A test socket behind a breaker's setting panel is used perhaps once a year and should be kept free of dust in between. The opening is 7.2 x 10 mm in a panel 1.4 mm thick, and a clear lid lies 1.8 mm above the panel's top face. A fitter must be able to take the cover piece out with a fingernail and push it back many times. Production is 60,000 breakers a year, each with one socket.

A soft plug holds by its own squeeze, so it needs no catch. I mould it in TPE at 7.4 x 10.2 mm, which is 0.1 mm too big on each side of the opening. A 0.3 mm chamfer round the lower edge leads it in.

The plug fills the panel's 1.4 mm and rises 1.5 mm above it, which leaves 0.3 mm under the lid. The top 0.8 mm extends 0.8 mm past the body on one short side. That lip starts 0.7 mm above the panel, so a nail gets under it while the plug sits at this height. A shoulder 0.5 mm wide along both long sides, from the panel's top face up to the plug's own top, keeps it there. The plug is 8.4 mm wide across the shoulders, so each rests on the panel 0.6 mm beyond the opening's edge. Under a firm push a plain body sinks 0.7 mm, until the lip lies on the panel and the nail's gap is gone.

The shape is a simple block with two shoulders and one small overhang, injection moulded and gated at its edge.

The part in build123d (millimetres):

```python
"""Test cap."""

from build123d import *

PORT_SIZE = (7.2, 10)
PANEL_T = 1.4


def outline(*corners, r=0):
    """A polygon of (x, y) or (x, y, radius); r rounds the corners that name no radius."""
    with BuildSketch() as plan:
        Polygon(*[c[:2] for c in corners], align=None)
        for x, y, radius, *_ in [(*c, r) for c in corners]:
            if radius:
                fillet(plan.vertices().sort_by_distance((x, y, 0))[0], radius)
    return plan.sketch


def rect(x0, x1, y0, y1, r=0):
    (x0, x1), (y0, y1) = sorted((x0, x1)), sorted((y0, y1))
    return outline((x0, y0), (x1, y0), (x1, y1), (x0, y1), r=r)


def pad(w, h, at=(0, 0), r=0):
    return rect(at[0] - w / 2, at[0] + w / 2, at[1] - h / 2, at[1] + h / 2, r)


def prism(plan, start, end, mode=Mode.ADD, plane=Plane.XY):
    extrude(plane.offset(start) * plan, end - start, dir=plane.z_dir, mode=mode)


w, h = PORT_SIZE
with BuildPart() as cap:
    prism(pad(w + 0.2, h + 0.2), -PANEL_T, 0.7)
    chamfer(cap.edges().group_by(Axis.Z)[0], 0.3)
    prism(pad(w + 1.2, h + 0.2), 0, 1.5)  # shoulders that rest on the panel
    prism(pad(w + 0.2, h + 1, (0, 0.4)), 0.7, 1.5)  # with a lip for a nail

result = cap.part
```
